- Protects a tiny piezo motor and its solder joints, and takes any tug on two leads. Datum: board top, at the motor's back; X along the motor.
- Motor: X -11.2 to 9.2, 3 mm high, screw heads to Z 4.6. Its back lies at Y 0, and its left block reaches Y 4.2, where its outer corner has a 1.5 mm radius.
- A platform slides past at Y 8.4, and the motor's pad must reach it.
- Leads leave toward +X at (Y 4.5, Z 6) and (Y 5.8, Z 2.5), each in a 2 mm ferrule with a 2.6 mm flange.
- M1.6 screws come up through the board at (-10.8, 5.6) and (10.8, 2), and stand 3.3 mm above it.
- Nothing may rise above Z 9.5 or pass X ±12.7.
- Dry laboratory, alcohol wipes. 400 a year.

The cover needs thick ends for threads and leads, and thin walls elsewhere. It is milled from 6061-T6 and black anodised; 400 a year would not repay a mould.

The block is 25 x 8.1 x 8.6 mm, which leaves 0.3 mm to the platform. It is hollowed from below under a 1 mm roof and open at the front for the pad. The motor has 0.1 mm of play at each end. Its back lies flush with the cover's, so the rear wall is cut away up to Z 3.1. Inside corners have a 1.5 mm radius, for a 3 mm cutter.

At +X the end wall is 3.2 mm thick. Two 2.05 mm holes take the ferrules, whose flanges bear on the inside, so a tug goes into the wall and not the solder. M1.6 threads 4.6 mm deep leave 1.3 mm beyond the screws. They stand at opposite corners, clear of the motor and the lead holes.

The model, in OpenSCAD:

```openscad
// Cover.

$fn = 96;

BOND = 0.05;
EDGE = 0.25;
MOTOR_X = [-11.2, 9.2];
MOTOR_H = 3;
BLOCK_Y = 4.2;
COVER = [25, 8.1, 8.6];
COVER_WALL = 1;
COVER_CHAMFER = 0.9;
COVER_R = 1.5;
WINDOW_PLAY = 0.1;
COVER_SCREWS = [[-10.8, 5.6], [10.8, 2]];
COVER_TAPPED = 4.6;
LEAD_HOLES = [[4.5, 6], [5.8, 2.5]];
FERRULE_D = 2;

WINDOW = [MOTOR_X[0] - WINDOW_PLAY, MOTOR_X[1] + WINDOW_PLAY];
HOLLOW = [
    [-WINDOW[1], COVER[1] + 2],
    [-WINDOW[1], BLOCK_Y + WINDOW_PLAY],
    [WINDOW[0], BLOCK_Y + WINDOW_PLAY],
    [WINDOW[0], COVER_WALL],
    [WINDOW[1], COVER_WALL],
    [WINDOW[1], COVER[1] + 2]
];

length = COVER[0];
width = COVER[1];
height = COVER[2];
eps = 0.01;

// The outer block, with its top edges chamfered
module body() {
    intersection() {
        // seen from the side: y, z
        rotate([90, 0, 90])
            linear_extrude(length + 2 * eps, center = true)
                polygon([
                    [0, 0], [width, 0], [width, height],
                    [COVER_CHAMFER, height], [0, height - COVER_CHAMFER]
                ]);
        // seen from the front: x, z
        translate([0, width + eps, 0])
            rotate([90, 0, 0])
                linear_extrude(width + 2 * eps)
                    polygon([
                        [-length / 2, 0], [length / 2, 0],
                        [length / 2, height - EDGE], [length / 2 - EDGE, height],
                        [-length / 2 + EDGE, height], [-length / 2, height - EDGE]
                    ]);
    }
}

difference() {
    body();

    // hollow, open at the bottom and the front
    translate([0, 0, -eps])
        linear_extrude(height - COVER_WALL + eps)
            offset(r = COVER_R) offset(delta = -COVER_R)
                polygon(HOLLOW);

    // window in the rear wall
    translate([WINDOW[0], -eps, -eps])
        cube([WINDOW[1] - WINDOW[0], COVER_WALL + COVER_R + eps, MOTOR_H + WINDOW_PLAY + eps]);

    // lead holes
    translate([WINDOW[1] - eps, 0, 0])
        rotate([90, 0, 90])
            for (p = LEAD_HOLES)
                translate(p)
                    cylinder(d = FERRULE_D + BOND, h = length / 2 - WINDOW[1] + 2 * eps);

    // tapped holes
    for (p = COVER_SCREWS)
        translate([p[0], p[1], -eps])
            cylinder(d = 1.6, h = COVER_TAPPED + eps);
}
```
